- Fixed corner of the cover on a robot's head. It holds the cable conduit while the rest of the cover, a loose hood, lifts off.
- Datum: the cover's outer corner on the flat lid below; x and y run inward along its edges, z up.
- Lid: M4 threads, 10 mm deep, at (6, 6) and (6, 46).
- Conduit fitting: M32 x 1.5, 46 mm across its hexagon, pointing up at (25, 26). The conduit is 41 mm thick and over a metre long, and sways with the arm.
- A grommet for a 17 mm hole in 3 mm sheet faces outward through the y = 0 side, at x = 27, z = 24.
- The hood's top is 64 mm above the lid.
- A circuit board and a plug reach in from the two inner sides.
- Spatter; 200 yearly.

The conduit pulls on this corner all day, so it is metal: milled from a block of 6061-T6, from below and above, with the grommet's hole drilled afterwards.

In plan it is 52 mm square, which carries the 46 mm hexagon. It stands 64 mm high, level with the hood. Only the two outer sides have walls, 3 mm thick, as the grommet needs. The inner sides are open, because board and plug reach in there and the leads must pass.

The roof is 7 mm thick and threaded M32 x 1.5 right through, over four full turns for a swaying conduit.

Two columns grow out of the outer wall round the M4 screws. The heads are sunk 32 mm, so 40 mm screws do, and the columns stiffen the wall under the roof. The free inside corner is rounded to 10.5 mm for the hood to follow.

The model, in CadQuery:

```python
"""Conduit stand. The hood's fixed corner: it stays on the lid with the conduit's fitting and the leads in the grommet.
The datum corner lies at x = -68, y = -10; z = 0 is the lid's top."""

import math

import cadquery as cq

HEAD_BACK = -68
HOOD_NEAR, HOOD_H, HOOD_WALL, HOOD_ROOF, HOOD_CONDUIT, HOOD_GLAND = -10, 64, 3, 7, (-43, 16), (-41, 24)
CORNER_X = -16
CORNER_Y = 42
CORNER_R = 10.5
HOOD_R = 2
HOOD_SUNK = 32
CLEARANCE = {3: 3.4, 4: 4.5, 5: 5.5, 6: 6.6, 8: 9, 10: 11, 12: 13.5, 16: 17.5}
COUNTERBORE = {3: 6.5, 4: 8, 5: 10, 6: 11, 8: 15, 10: 18}
BOSS_R = 5.5
POCKET_R = 6.5

SCREW_X = HEAD_BACK + 6
SCREW_NEAR, SCREW_FAR = HOOD_NEAR + 6, CORNER_Y - 6
CORNER_HOLES = [(SCREW_X, SCREW_NEAR), (SCREW_X, SCREW_FAR)]


def pocket():
    """A pocket that leaves a boss round each screw, with all its corners rounded.
    It runs out past the seam on the two open sides."""
    back, near = HEAD_BACK + HOOD_WALL, HOOD_NEAR + HOOD_WALL
    right, far = CORNER_X + 20, CORNER_Y + 20
    reach = math.sqrt(BOSS_R**2 - (SCREW_X - back) ** 2)  # from a screw to where its boss meets the wall
    diagonal = BOSS_R / math.sqrt(2)
    return (
        cq.Workplane("XY")
        .moveTo(SCREW_X + reach, near)
        .threePointArc((SCREW_X + diagonal, SCREW_NEAR + diagonal), (back, SCREW_NEAR + reach))
        .lineTo(back, SCREW_FAR - reach)
        .threePointArc((SCREW_X + BOSS_R, SCREW_FAR), (back, SCREW_FAR + reach))
        .lineTo(back, far)
        .lineTo(right, far)
        .lineTo(right, near)
        .close()
        .extrude(HOOD_H - HOOD_ROOF)
        .edges("|Z")
        .fillet(POCKET_R)
    )


# The block, rounded at the hood's outer corner and at the seam's inner one
stand = (
    cq.Workplane("XY", origin=(HEAD_BACK, HOOD_NEAR, 0))
    .box(CORNER_X - HEAD_BACK, CORNER_Y - HOOD_NEAR, HOOD_H, centered=False)
    .edges("|Z")
    .edges("<X and <Y")
    .fillet(HOOD_R)
    .edges("|Z")
    .edges(">X and >Y")
    .fillet(CORNER_R)
    .cut(pocket())
)

# Screws and the conduit's thread, at its major diameter, from the top
top = cq.Workplane("XY", origin=(0, 0, HOOD_H))
stand = (
    stand.copyWorkplane(top)
    .pushPoints(CORNER_HOLES)
    .cboreHole(CLEARANCE[4], COUNTERBORE[4], HOOD_SUNK)
    .copyWorkplane(top)
    .pushPoints([HOOD_CONDUIT])
    .hole(32, HOOD_ROOF)
)

# The leads' grommet, through the near wall
grommet = (
    cq.Workplane("XZ", origin=(HOOD_GLAND[0], HOOD_NEAR, HOOD_GLAND[1]))
    .circle(17 / 2)
    .extrude(-HOOD_WALL)
)

result = stand.cut(grommet)
```
